Design the lower half of a water tank for a window cleaning robot that works on upright panes. It should hold at least 40 ml below its rim. Coordinates run from the robot's centre and the glass. A polycarbonate lid closes it watertight at z = 40.2. Two bosses with tops at z = 36 carry it, at (-55.5, 103) and (70.5, 92). A polycarbonate spray seat, with a square spigot of 10.8 mm, joins a flat face centred at (-32, 107, 29.75); that face looks outward and down, at 130 degrees to the tank's floor. A 6 mm fibre wick runs from there to the floor's corner at low x and low y, and must stay put. The room ends at the battery's cradle (y = 79), the outer wall (y = 119), the chassis's ribs (z = 19) and two 9 mm posts at (±74, 112). We make 50,000 robots a year.

Lid and seat are polycarbonate and the joints must hold water, so the tub is polycarbonate too, injection moulded and welded to both. Walls are 1.8 mm, drafted 1 degree toward the floor.

It runs from x = -51 to 66 and from y = 81 to 114, with its floor at z = 21.5. The slanted face cuts away the lower front edge, which leaves about 395 mm2 of section. Over 113 mm of inner length that gives some 44 ml.

The slanted face has an 11 mm square hole, so the spigot drops in with 0.1 mm a side and can't turn. In the wick's corner a 2.5 mm peg stands about 5.7 mm from the back wall, and the 6 mm wick wedges between them. Two lugs, 2 mm thick with 3.2 mm holes, rest on the bosses. They stand outside the water space, so no screw passes through a wet wall.

The part in CadQuery (millimetres):

```python
"""Long tank tub."""

from math import cos, radians, sin, tan
import cadquery as cq

WALL = 2
DRAFT = 1
CLEAR = 3.2
TANK_T, TANK_Z, TANK_KNEE_Z, TANK_RIM_Z = 1.8, 21.5, 38, 40.2
WICK_D, WICK_GRIP, WICK_PEG = 6, 0.2, (2.5, 6.5)  # a wick feeds each mesh from the tank's lowest corner
NOZZLE_ANGLE, NOZZLE_Y = 130, 107  # the atomiser's face to the tank's floor
NOZZLE_Z = (TANK_Z + TANK_KNEE_Z) / 2
# x from, to, the back wall's distance from the middle, outlet's x, lugs
tank = dict(x=(-51, 66), back=81, outlet=-32, lugs=[(-55.5, 103), (70.5, 92)])
FEED_W = 11

# The atomiser's face of the tank; z is the way of the spray.
slope = radians(180 - NOZZLE_ANGLE)
face = cq.Plane(
    origin=(tank["outlet"], NOZZLE_Y, NOZZLE_Z),
    xDir=(1, 0, 0),
    normal=(0, sin(slope), -cos(slope)),
)


def tank_plan(inset=0):
    (x0, x1), back = tank["x"], tank["back"]
    front = NOZZLE_Y + (TANK_KNEE_Z - NOZZLE_Z) / tan(slope)
    return (
        cq.Sketch()
        .push([((x0 + x1) / 2, (back + front) / 2)])
        .rect(x1 - x0 - 2 * inset, front - back - 2 * inset)
        .reset()
        .vertices()
        .fillet(4.5 - inset)
    )


def tub_body(inset=0):
    """The tub as one solid; with an inset, the room in it."""
    plan = tank_plan(inset)
    knee = cq.Workplane("XY", origin=(0, 0, TANK_KNEE_Z))
    lower = knee.placeSketch(plan).extrude(TANK_Z + inset - TANK_KNEE_Z, taper=DRAFT)
    rim = (
        cq.Workplane("XY", origin=(0, 0, TANK_KNEE_Z))
        .placeSketch(plan)
        .extrude(TANK_RIM_Z - TANK_KNEE_Z + bool(inset))
    )
    behind_face = cq.Workplane(face).workplane(offset=-inset).rect(300, 300).extrude(-100)
    return lower.union(rim).intersect(behind_face)


# Lugs, run into the side walls
(left, right) = tank["lugs"]
lugs = (
    cq.Workplane("XY", origin=(0, 0, TANK_KNEE_Z))
    .pushPoints([(left[0] + 7, left[1]), (right[0] - 7, right[1])])
    .slot2D(14 + 7.2, 7.2)
    .extrude(-WALL)
)
tub = tub_body().union(lugs).cut(tub_body(TANK_T))

# The wick's end lies in the corner of the floor that lies lowest on the pane, whether the robot runs across or climbs.
end_x = tank["x"][0] + TANK_T + 1.6
end_y = tank["back"] + TANK_T + WICK_D / 2 + 0.15
floor = TANK_Z + TANK_T  # a peg wedges the wick's end against the back wall
peg = (
    cq.Workplane("XY", origin=(end_x + 4.5, end_y + (WICK_D + WICK_PEG[0] - 3 * WICK_GRIP) / 2, floor - 0.2))
    .circle(WICK_PEG[0] / 2)
    .extrude(WICK_PEG[1] + 0.2, taper=DRAFT)
)
tub = tub.union(peg)

lug_holes = (
    cq.Workplane("XY", origin=(0, 0, TANK_KNEE_Z))
    .pushPoints(tank["lugs"])
    .circle(CLEAR / 2)
    .extrude(-WALL)
)
feed = (
    cq.Workplane(face)
    .placeSketch(cq.Sketch().rect(FEED_W, FEED_W).vertices().fillet(0.8))
    .extrude(-TANK_T)
)

result = tub.cut(lug_holes).cut(feed)
```
